- Removable back of a battery cabinet. It faces the cell poles and seals to IP65.
- Datum: x from the middle, z from the ground, y to the rear.
- Frame: flat face at y 114.5. Its opening spans x ±196, z 117 to 835, with the upper right corner cut on x + z = 959.
- Limits: shell at x ±223.5, top lip from z 860, connector panel on x + z = 998.
- Frame threads: 23 M4 on the outline (-208,105), (208,105), (208,768), (129,847), (-208,847), sides divided into 4, 7, 2, 4 and 7 equal steps, without (-208,741).
- Wall brackets: M5 at z 735. Those at x ±208 pass through into the frame; those at x ±168 end in the lid.
- Foam: 2 mm, to be squeezed to 1.5 at any screw torque.
- Inside, screw heads reach y 110, and a bad cell's gas needs the space. Outside, the wall is 30 mm away.
- Gas pressure 50 mbar. The lid must be earthed.
- 10,000 a year.

Foam under a large lid seals only if it is squeezed evenly. So a dimple 1.5 mm high is pressed inward at each of the 25 screws that reach the frame, and lands on it: the 2 mm foam is always squeezed by 25%. The dimples' tops stay bare and earth the lid.

The lid is 434 x 760 mm and overlaps the frame's opening by 21 mm all round. At 50 mbar it is pushed with 0.005 N/mm² x 434 x 760 = 1,650 N, or 66 N for each screw.

Four ribs, 170 mm long on top and 1.5 mm high, stiffen the flat field. They stand outward, where there are 30 mm to the wall. Inside, only about 6 mm lies between the lid and the screw heads, and the gas has to pass there.

The sheet is 1.5 mm DC01. A punch press cuts the outline and the holes, and one forming tool then presses ribs and dimples in a single stroke. A progressive die would need at least three stations of 434 mm, so 1.3 m of tool, which 10,000 lids a year don't pay for. Two 6.4 mm holes take press-in nuts for the brackets' inner screws.

The model, in build123d:

```python
"""Rear lid. Here Y is the height from the ground (the brief's z), and Z points into the cabinet. Its outer face lies on z = 0, which is the brief's y 117.5. A dimple at each screw lands bare on the frame: it sets the gasket's squeeze and earths the lid."""

import math
from build123d import *

ROOT2 = math.sqrt(2)
UP = (Align.CENTER, Align.CENTER, Align.MIN)
FLIP = Rot(180, 0, 0)
SIDES = (-1, 1)
CLEAR = {3: 3.4, 4: 4.5, 5: 5.5, 6: 6.6, 8: 8.4}
CLINCH_HOLE = {3: 4.2, 4: 5.4, 5: 6.4, 6: 8.7}
WIDTH = 450
HEIGHT = 895
SHEET = 1.5
EMBOSS_R = 5
X_SIDE = WIDTH / 2
WEDGE = 120
Z_WEDGE = HEIGHT - WEDGE
DIAGONAL = X_SIDE + Z_WEDGE  # x + z on the slope
LID_X, LID_Z, LID_INSET, LID_R = 217, (96, 856), 8, 6
LID_SCREW_EDGE = 9
LID_SCREW_PITCH = 110
LID_RIB_Z, LID_RIB_W, LID_RIB_H = (245, 635), 12, 1.5
LID_RIB_X, LID_RIB_L = 95, 170
LID_RIBS = [(side * LID_RIB_X, z) for z in LID_RIB_Z for side in SIDES]
LID_DIMPLE = 8.6
WALL_Z = 735
WALL_H = 30
WALL_SCREWS = (-20, 20)
WALL_X = LID_X - LID_SCREW_EDGE - WALL_SCREWS[1]
WALL_NUTS, WALL_TIES = ([(side * (WALL_X + x), WALL_Z) for side in SIDES] for x in WALL_SCREWS)  # the outer screws pass through the lid and pull on the frame


def lid_corners(inset):
    """The rear lid's outline in x and z, set in all round."""
    x, low, high = LID_X - inset, LID_Z[0] + inset, LID_Z[1] - inset
    diagonal = DIAGONAL - (LID_INSET + inset) * ROOT2
    return [(-x, low), (x, low), (x, diagonal - x), (diagonal - high, high), (-x, high)]


def spaced(corners, pitch):
    """Points round an outline: on each corner, and evenly between."""
    points = []
    for a, b in zip(corners, corners[1:] + corners[:1]):
        count = math.ceil(math.dist(a, b) / pitch)
        points += [(a[0] + (b[0] - a[0]) * k / count, a[1] + (b[1] - a[1]) * k / count) for k in range(count)]
    return points


LID_SCREWS = [place for place in spaced(lid_corners(LID_SCREW_EDGE), LID_SCREW_PITCH) if all(math.dist(place, tie) > WALL_H for tie in WALL_TIES)]


def outline(points, radius=0):
    clockwise = sum(a[0] * b[1] - a[1] * b[0] for a, b in zip(points, points[1:] + points[:1])) < 0
    with BuildSketch() as sketch:
        with BuildLine():
            Polyline(*(points[::-1] if clockwise else points), close=True)
        make_face()
        if radius:
            fillet(sketch.vertices(), radius)
    return sketch.sketch


def mound(length, width, height):
    """An emboss with walls at 45 degrees, by the sizes of its flat top."""
    with BuildPart() as form:
        with BuildSketch():
            RectangleRounded(length + 2 * height, width + 2 * height, EMBOSS_R + height)
        extrude(amount=height, both=True)
        chamfer(form.edges().group_by(Axis.Z)[-1], height)
        split(bisect_by=Plane.XY)
    return form.part


with BuildPart() as lid:
    with BuildSketch():
        add(outline(lid_corners(0), LID_R))
        with Locations(*WALL_NUTS):
            Circle(CLINCH_HOLE[5] / 2, mode=Mode.SUBTRACT)
    extrude(amount=SHEET)
    rib = mound(LID_RIB_L, LID_RIB_W, LID_RIB_H)
    with Locations(*[Pos(x, z, 0) * FLIP for x, z in LID_RIBS]):
        add(rib)
    with Locations(*[Pos(x, z, SHEET) * FLIP for x, z in LID_RIBS]):
        add(rib, mode=Mode.SUBTRACT)
    for depth, mode in ((SHEET, Mode.ADD), (0, Mode.SUBTRACT)):
        with Locations(*[(x, z, depth) for x, z in LID_SCREWS + WALL_TIES]):
            Cone(LID_DIMPLE / 2 + SHEET, LID_DIMPLE / 2, SHEET, align=UP, mode=mode)
    with Locations(*LID_SCREWS):
        Hole(CLEAR[4] / 2)
    with Locations(*WALL_TIES):
        Hole(CLEAR[5] / 2)

result = lid.part
```
